Top of a sealed robotic-mower body, in sun and under the hose. It carries the controls and the floating outer shell. Millimetres: x from centre, y from rear axle (nose negative), z from ground.

- Tub: rim z140, outline (±40,-328), (±106,-268), (±106,104), seal just outside it; 3.5 screws (±50,-332.5), (±99,-288), (±116,-215/-130/-50/60), (±50,114).
- Shell posts (±68,-262), (±82,55): plungers ⌀16.6, 16.5 deep from z157.5; 2.9 screws 15.5 fore and aft.
- Height cam: axis y-151, ⌀75, top z194, stem ⌀16, O-ring 16x2, turn 288°; detent screws (-34/-26.5,-171), z197.
- Display board top z196: 2.9 screws (±35,-101), (±33,-45/22). Window 68x29x1.6, y-87. Keys ⌀9, (±9/±27,-60), silicone, each with a ⌀10.1 foot that is squeezed into its hole and seals it.
- Stop cap: springs (±18,-3), trunnions ⌀3 at y38 z208; 2.9 bezel screws (±43,-38/39), from below, on sealing washers.
- Rain pins ⌀3 (±5.5,37); vent ⌀12 (-52,85).
- Sensor boards, top z144.6: screws (±30,-261), (0,-281), (±45,58).
- 20,000 yearly.

Sun decides the material: ASA keeps its colour and toughness outdoors. Controls, sensor boards and shell hang from or stand on this piece, so it is one injection moulding with a 3 mm wall.

Most of it is a low deck at z 156. Only the middle rises, as an island 124 mm wide up to z 205, because the cam and the display board need that height underneath. The posts' wells are blind cups, so water that gets past a post still stays outside.

The cam's O-ring runs in a 19.3 mm bore. A 20 degree cone leads into it, so that the ring slides in without being cut. A lug beside the bore stops the knob at both ends of its 288 degrees.

Each lid screw has an ear between two gussets, which pass its force into the deck's side wall. Four ribs on each side stiffen the deck from below. The window lies in a recess of its own thickness, and the keys pass through 9.4 mm holes.

The model, in build123d:

```python
"""Lid."""

import math
from build123d import *

DRAFT = 1.5
LEAST_DRAFT = 0.6
COVE = 1.5
UP = (0, 0, 1)
PILOT, CLEAR = {2.9: 2.2, 3.5: 2.65, 4.2: 3.15}, {2.9: 3.2, 3.5: 3.9, 4.2: 4.6, 3: 3.4, 4: 4.5}  # holes for screws of that size
CONSOLE_Z, KNOB_Y = 205, -151
HEIGHTS = 9
STEP_ANGLE = 36
SCALE_RING, TICKS = (34.5, 41.5, 1.2), (35.8, 39.8, 1.4, 0.4)  # radii and rise; from and to radius, width, depth
FENCE_X, FENCE = 57.5, [(-172, CONSOLE_Z - 1), (-160, 212), (18, 212), (30, CONSOLE_Z - 1)]  # along each side: y and z
PANEL, PANEL_RISE = (-42, 42, -108, -49), 1
WINDOW_Y, WINDOW, WINDOW_CORNER, WINDOW_HOLE, WINDOW_T = -87, (68, 29), 7, (54, 21), 1.6
WINDOW_GATE = (32, 1.8, 0.6)  # the stub of the gate under its glued border: x, diameter and most height
KEY_XS = (-27, -9, 9, 27)
KEY_Y = -60
KEY_HOLE_D = 9.4
STOP_Y, STOP_Z = -3, 208
STOP_SIDE = [(-30, 0), (-29.5, 9), (-23, 21), (-17, 23), (-12, 31), (13, 27), (24, 16), (29, 0)]
STOP_TAB = (14, 30, 3.5, 1.6)
STOP_SPRING_X = 18
STOP_SPIGOT = (5.8, 3)
STOP_HINGE_Y = 38
STOP_ARM_T = 2.8
TRUNNION = (3, 5.5)
STOP_SWING = math.degrees(math.asin((STOP_Z - CONSOLE_Z) / (STOP_HINGE_Y - STOP_Y - STOP_SIDE[0][0] + STOP_TAB[2])))
BEZEL_SCREWS = [(x, y) for x in (-43, 43) for y in (-38, 39)]
BEZEL_PEG = 2  # how far its bosses reach into the lid
RAIN_PINS = [(-5.5, 37), (5.5, 37)]
RAIN_PIN = (3, 20)
PLAN, PLAN_R = [(-40, -328), (40, -328), (106, -268), (106, 104), (-106, 104), (-106, -268)], 16
TUB_WALL = 3.5
LID_WALL = 3
JOINT_Z = 140
LID_Z = 156
RIM_OUT = 6.8
EAR_D, EAR_OUT, EAR_W, GUSSET_T = 8.2, 10, 13.6, 2  # the screws stand that far outside the plan
LID_EARS = [(50, -332.5, -66), (99, -288, -47.7), (116, -215, 0), (116, -130, 0), (116, -50, 0), (116, 60, 0), (50, 114, 90)]  # x, y and the way that each points
LID_SCREWS = [(side * x, y) for x, y, _ in LID_EARS for side in (1, -1)]
ISLAND, ISLAND_R = (-62, 62, -201, 48), 18
VENT_AT = (-52, 85)
VENT_HOLE = 12
BOARD_T = 1.6
FRONT_POST_Y, REAR_POST_Y, SENSOR_BOARD_Z = -262, 55, 143
NOSE_SCREWS = [(-30, -261), (30, -261), (0, -281)]
TAIL_SCREWS = [(-45, 58), (45, 58)]
DISPLAY_BOARD_Z = 194.4
DISPLAY_SCREWS = [(side * x, y) for x, y in ((35, -101), (33, -45), (33, 22)) for side in (1, -1)]
POSTS, POST_Z = [(68, FRONT_POST_Y), (-68, FRONT_POST_Y), (82, REAR_POST_Y), (-82, REAR_POST_Y)], LID_Z + 1.5
POST_WELL = (17.6, 16.5)
POST_SCREW_Y = 15.5
POST_CAP_R = 13.5
CAM_TOP = 194
KNOB_TURN = (HEIGHTS - 1) * STEP_ANGLE
CAM_STEM_D = 16
LUG_RADII = (12.3, 15.6)
GLAND = (19.3, CAM_TOP + 1.8, CAM_TOP + 4.5)
LEAD_IN = 20
NOTCH_RADIUS = 20
LEAF_Z = 197
LEAF_SCREWS = [(x, KNOB_Y - NOTCH_RADIUS) for x in (-34, -26.5)]


def cone(height, angle=DRAFT):
    """How much a drafted face leans over that height."""
    return height * math.tan(math.radians(angle))


def rod(at, way, d, length):
    return Solid.make_cylinder(d / 2, length, Plane(at, z_dir=way))


def peg(x, y, root, tip, d, angle=1.0):
    """An upright boss or core pin from height root to height tip, d across at its tip."""
    way, length = (0, 0, math.copysign(1, tip - root)), abs(tip - root)
    return Solid.make_cone(d / 2 + cone(length, angle), d / 2, length, Plane((x, y, root), z_dir=way)) if angle else rod((x, y, root), way, d, length)


def pilot(x, y, mouth, floor, screw):
    """The cored hole for a thread-forming screw."""
    return peg(x, y, mouth, floor, PILOT[screw] - cone(abs(floor - mouth), LEAST_DRAFT), LEAST_DRAFT)


def turned(profile, arc=360):
    """An outline of radii and heights, turned about z."""
    return Solid.revolve(Face(Wire.make_polygon([(r, 0, z) for r, z in profile])), arc, Axis.Z)


def inset(points, by):
    """A closed anticlockwise outline, moved in."""
    ring = [Vector(p) for p in points]
    return [(p.X, p.Y) for p in shifted(ring, outward(ring, range(len(ring))), -by)]


def outline(points, radius, out, z):
    face = Face(Wire.make_polygon([(x, y, z) for x, y in inset(points, -out)]))
    return (face.fillet_2d(radius + out, face.vertices()) if radius else face).outer_wire()


def slab(points, radius, *levels):
    """A drafted prism on an anticlockwise outline with round corners. Each level is a height and how far the outline stands out there."""
    return Solid.make_loft([outline(points, radius, out, z) for z, out in levels], ruled=True)


def oblong(x0, x1, y0, y1):
    return [(x0, y0), (x1, y0), (x1, y1), (x0, y1)]


def rib(start, end, root, tip, thickness, angle=0.6):
    """An upright rib between two points of the plan, that thick at its tip."""
    a, b = Vector(start), Vector(end)
    side = Vector((a - b).Y, (b - a).X).normalized() * (thickness / 2)
    return slab([(p.X, p.Y) for p in (a - side, b - side, b + side, a + side)], 0, (root, cone(abs(tip - root), angle)), (tip, 0))


def polar(radius, angle):
    return radius * math.cos(math.radians(angle)), radius * math.sin(math.radians(angle))


def outward(ring, corners=()):
    """The level direction out of an anticlockwise ring at each station, mitred at its corners."""
    ways = []
    for k, p in enumerate(ring):
        a, b = p - ring[k - 1], ring[(k + 1) % len(ring)] - p
        a, b = Vector(a.Y, -a.X).normalized(), Vector(b.Y, -b.X).normalized()
        ways.append((a + b) / (1 + a.dot(b)) if k in corners else (a + b).normalized())
    return ways


def shifted(ring, ways, out=0.0, up=0.0):
    return [p + w * out + Vector(0, 0, up) for p, w in zip(ring, ways)]


def blended(body, point, radius):
    """The body, with the edge through that point rounded."""
    return body.fillet(radius, [min(body.edges(), key=lambda edge: edge.distance_to(point))])


def creases(body):
    """Each edge between two faces, and the angle by which the surface turns there: it is negative in an inside corner."""
    sides = {}
    for face in body.faces():
        for edge in face.edges():
            sides.setdefault(edge, []).append(face.normal_at(edge @ 0.5))
    turn = lambda edge, a, b: math.copysign(a.get_angle(b), a.cross(b).dot(edge % 0.5))
    return [(edge, turn(edge, *normals)) for edge, normals in sides.items() if len(normals) == 2]


def inside_corners(body, least=30):
    return ShapeList(edge for edge, turn in creases(body) if turn < -least)


def pair(shape):
    return [shape, shape.mirror(Plane.YZ)]


def pane(size):
    return oblong(-size[0] / 2, size[0] / 2, -size[1] / 2, size[1] / 2)


def window_outline():
    x, y, corner = WINDOW[0] / 2, WINDOW[1] / 2, WINDOW_CORNER
    half = [(x - corner, -y), (x, corner - y), (x, y - corner), (x - corner, y)]
    return half + [(-u, -v) for u, v in half]


def fin(points, thickness, root, angle=LEAST_DRAFT):
    """An upright rib on an outline of x and z, that thick at the height of its root and thinner away from it."""
    half = lambda z: thickness / 2 - cone(abs(z - root), angle)
    return Solid.make_loft([Wire.make_polygon([(x, way * half(z), z) for x, z in points]) for way in (-1, 1)], ruled=True)


def both_sides(x, y, angle):
    """A place on the left and its twin on the right; their x axes point that way."""
    return [Location((x, y, 0), (0, 0, angle)), Location((-x, y, 0), (0, 0, 180 - angle))]


def lid_body(wall):
    """The lid's deck and the island that carries the console."""
    deck = slab(PLAN, PLAN_R, (JOINT_Z + 1 - 2 * wall, -TUB_WALL - 0.1 - wall), (LID_Z - wall, -TUB_WALL - 0.6 - wall))
    return deck + slab(oblong(*ISLAND), ISLAND_R, (LID_Z - 5, 2 - wall), (CONSOLE_Z - 3 - 0.4 * wall, -wall), (CONSOLE_Z - wall, -3 - 0.4 * wall))


def cam_gland():
    """The bore for the cam's O-ring. Its mouth is wider than the free ring, and a cone with a rounded edge leads in."""
    bore, start, floor = GLAND
    mouth = bore / 2 + cone(start - CAM_TOP, LEAD_IN)
    return blended(turned([(0, CAM_TOP), (mouth, CAM_TOP), (bore / 2, start), (bore / 2, floor), (0, floor)]), (bore / 2, 0, start), 0.5)


def post_plate(thickness):
    """The outline of a post's cap, and of its pad on the lid."""
    with BuildPart() as plate:
        with BuildSketch():
            Circle(POST_CAP_R)
            SlotCenterToCenter(2 * POST_SCREW_Y, 8.4, rotation=90)
        extrude(amount=thickness, taper=1)
    return plate.part


def stop_lug():
    """The knob's end stops: one of these on the lid, one opposite it on the cam."""
    half = (360 - KNOB_TURN) / 4
    inner, outer = LUG_RADII
    return [polar(r, 90 + a) for r, a in ((inner - 1, -half), (outer, -half), (outer, half), (inner - 1, half))]


under, ceiling, board = LID_Z - LID_WALL, CONSOLE_Z - LID_WALL, DISPLAY_BOARD_Z + BOARD_T
panel, (well, depth) = CONSOLE_Z + PANEL_RISE, POST_WELL
cap_screws = [(x, y + way * POST_SCREW_Y) for x, y in POSTS for way in (1, -1)]
with BuildPart() as lid:
    add(slab(PLAN, PLAN_R, (JOINT_Z, RIM_OUT), (JOINT_Z + LID_WALL, RIM_OUT - 0.1)))
    add(slab(PLAN, PLAN_R, (JOINT_Z - 3, -TUB_WALL - 0.5), (JOINT_Z, -TUB_WALL - 0.2)))  # lip
    add(lid_body(0))
    add(lid_body(LID_WALL), mode=Mode.SUBTRACT)
    fillet(inside_corners(lid.part).filter_by_position(Axis.Z, JOINT_Z + 1, CONSOLE_Z), COVE)
    # Ears for the screws, each between two gussets
    ear = slab(oblong(-EAR_OUT, EAR_D / 2 + 1, -EAR_W / 2, EAR_W / 2), 2.5, (JOINT_Z, 0), (JOINT_Z + LID_WALL, -0.1))
    gusset = fin([(-EAR_OUT - 7, JOINT_Z + 1), (3.5, JOINT_Z + 1), (3.4, JOINT_Z + LID_WALL + 1), (-6.5, LID_Z - 0.5), (-EAR_OUT - 7, LID_Z - 0.5)], GUSSET_T + 0.2, JOINT_Z)
    ear = ear.fuse(*(Pos(0, way * (EAR_W - GUSSET_T - 1) / 2) * gusset for way in (1, -1)))
    add([place * ear - lid_body(LID_WALL / 2) for at in LID_EARS for place in both_sides(*at)])
    add([rod((x, y, JOINT_Z), UP, CLEAR[3.5], LID_WALL) for x, y in LID_SCREWS], mode=Mode.SUBTRACT)
    for side in (1, -1):
        add([rib((side * (ISLAND[1] + 0.5), y), (side * (PLAN[2][0] - TUB_WALL - 2.5), y), under + 1, under - 7, 1.7) for y in (-170, -110, -50, 10)])
    # Pads and wells for the posts' plungers, and bosses for the sensor boards
    add([Pos(x, y, LID_Z) * post_plate(POST_Z - LID_Z) for x, y in POSTS])
    add([peg(x, y, under + 1, POST_Z - depth - 2.2, well + 4.6) for x, y in POSTS] + [peg(x, y, under + 1, POST_Z - 10, 6.2) for x, y in cap_screws])
    add([rib((x, y - POST_SCREW_Y), (x, y + POST_SCREW_Y), under + 1, POST_Z - 9.5, 3) for x, y in POSTS])
    add([peg(x, y, POST_Z, POST_Z - depth, well) for x, y in POSTS] + [pilot(x, y, POST_Z, POST_Z - 8, 2.9) for x, y in cap_screws], mode=Mode.SUBTRACT)
    add([peg(x, y, under + 1, SENSOR_BOARD_Z + BOARD_T, 6.2) for x, y in NOSE_SCREWS + TAIL_SCREWS])
    add([pilot(x, y, SENSOR_BOARD_Z, under + 0.5, 2.9) for x, y in NOSE_SCREWS + TAIL_SCREWS], mode=Mode.SUBTRACT)
    add(rod((*VENT_AT, under), UP, VENT_HOLE, LID_WALL), mode=Mode.SUBTRACT)
    # The knob's bearing, its end stop and its scale
    add(peg(0, KNOB_Y, ceiling + 1, CAM_TOP + 0.3, CAM_STEM_D + 7.4))
    add(Pos(0, KNOB_Y) * slab(stop_lug(), 0, (ceiling + 1, 0.08), (CAM_TOP + 0.6, 0)))
    add([rod((0, KNOB_Y, CAM_TOP), UP, CAM_STEM_D + 0.3, 15), Pos(0, KNOB_Y) * cam_gland()], mode=Mode.SUBTRACT)
    (inner, outer, rise), foot = SCALE_RING, CONSOLE_Z - 0.5
    scale_ring = turned([(inner - 0.1, foot), (outer, foot), (outer - 1.2, CONSOLE_Z + rise), (inner + 0.2, CONSOLE_Z + rise)], 354)  # its gap lets the rain out
    add(Location((0, KNOB_Y, 0), (0, 0, 93)) * scale_ring)
    for k in range(HEIGHTS):
        start, end = (Vector(0, KNOB_Y) + Vector(polar(r, 270 + (k - HEIGHTS // 2) * STEP_ANGLE)) for r in TICKS[:2])
        add(rib(start, end, CONSOLE_Z + rise + 0.5, CONSOLE_Z + rise - TICKS[3], TICKS[2], 5), mode=Mode.SUBTRACT)
    add([peg(x, y, ceiling + 1, LEAF_Z, 6.2) for x, y in LEAF_SCREWS] + [peg(x, y, ceiling + 1, board, 6.2) for x, y in DISPLAY_SCREWS])
    add([pilot(x, y, board, CONSOLE_Z - 1.3, 2.9) for x, y in LEAF_SCREWS] + [pilot(x, y, board, ceiling + 1.2, 2.9) for x, y in DISPLAY_SCREWS], mode=Mode.SUBTRACT)
    # Fences, display and keys
    add(pair(Location((FENCE_X, 0, 0), (0, 0, 90)) * fin(FENCE, 2.2, CONSOLE_Z - 1, 2)))
    add(slab(oblong(*PANEL), 8, (CONSOLE_Z - 0.5, 0.5), (panel, -1)))
    add(Pos(0, WINDOW_Y) * slab(window_outline(), 3, (panel - WINDOW_T, 0), (panel + 1, 0.1)), mode=Mode.SUBTRACT)
    add(Pos(0, WINDOW_Y) * slab(pane(WINDOW_HOLE), 4, (ceiling, 0), (panel, 0.1)), mode=Mode.SUBTRACT)
    (x, d, high), ledge = WINDOW_GATE, panel - WINDOW_T  # the window's gate lies in a pocket, either way round
    add(pair(peg(x, WINDOW_Y, ledge + 0.1, ledge - high - 0.1, d + 1.6)), mode=Mode.SUBTRACT)
    add([peg(x, KEY_Y, panel + 1, ceiling, KEY_HOLE_D) for x in KEY_XS], mode=Mode.SUBTRACT)
    # Spigots for the stop cap's springs, cradles for its trunnions, and pads that its arms come down on
    add([peg(x, STOP_Y, CONSOLE_Z - 1, CONSOLE_Z + STOP_SPIGOT[1], STOP_SPIGOT[0]) - peg(x, STOP_Y, CONSOLE_Z + 4, CONSOLE_Z, 3.2) for x in (-STOP_SPRING_X, STOP_SPRING_X)])
    (inner, outer, _, tab), slot, heel = STOP_TAB, TRUNNION[0] / 2 + 0.1, STOP_Y + STOP_SIDE[-1][0] - 3
    cradle = slab(oblong(outer + 0.3, outer + 3.8, STOP_HINGE_Y - 3.4, STOP_HINGE_Y + 3.4), 0, (CONSOLE_Z - 1, 0), (STOP_Z + tab - 0.05, -0.08))
    add(pair(cradle - slab(oblong(outer, outer + 5, STOP_HINGE_Y - slot, STOP_HINGE_Y + slot), 0, (STOP_Z - slot, 0), (STOP_Z + 3, 0.05))))
    add(pair(rib((inner + 1, heel + 1), (outer - 1, heel + 1), CONSOLE_Z - 1, STOP_Z - STOP_ARM_T / 2 - cone(STOP_HINGE_Y - heel, STOP_SWING) - 0.05, 2)))
    # Seats of the rain electrodes
    add([peg(x, y, ceiling + 1, ceiling - 4, RAIN_PIN[0] + 4) for x, y in RAIN_PINS])
    add([rod((x, y, ceiling - 4), UP, RAIN_PIN[0] + 0.15, 8) for x, y in RAIN_PINS], mode=Mode.SUBTRACT)
    # Sockets for the bezel's bosses
    add([peg(x, y, ceiling + 1, ceiling - BEZEL_PEG, 9.4) for x, y in BEZEL_SCREWS])
    add([peg(x, y, CONSOLE_Z + 1, CONSOLE_Z - BEZEL_PEG, 6.7) for x, y in BEZEL_SCREWS], mode=Mode.SUBTRACT)
    add([rod((x, y, ceiling - BEZEL_PEG), UP, CLEAR[2.9], LID_WALL) for x, y in BEZEL_SCREWS], mode=Mode.SUBTRACT)

result = lid.part
```
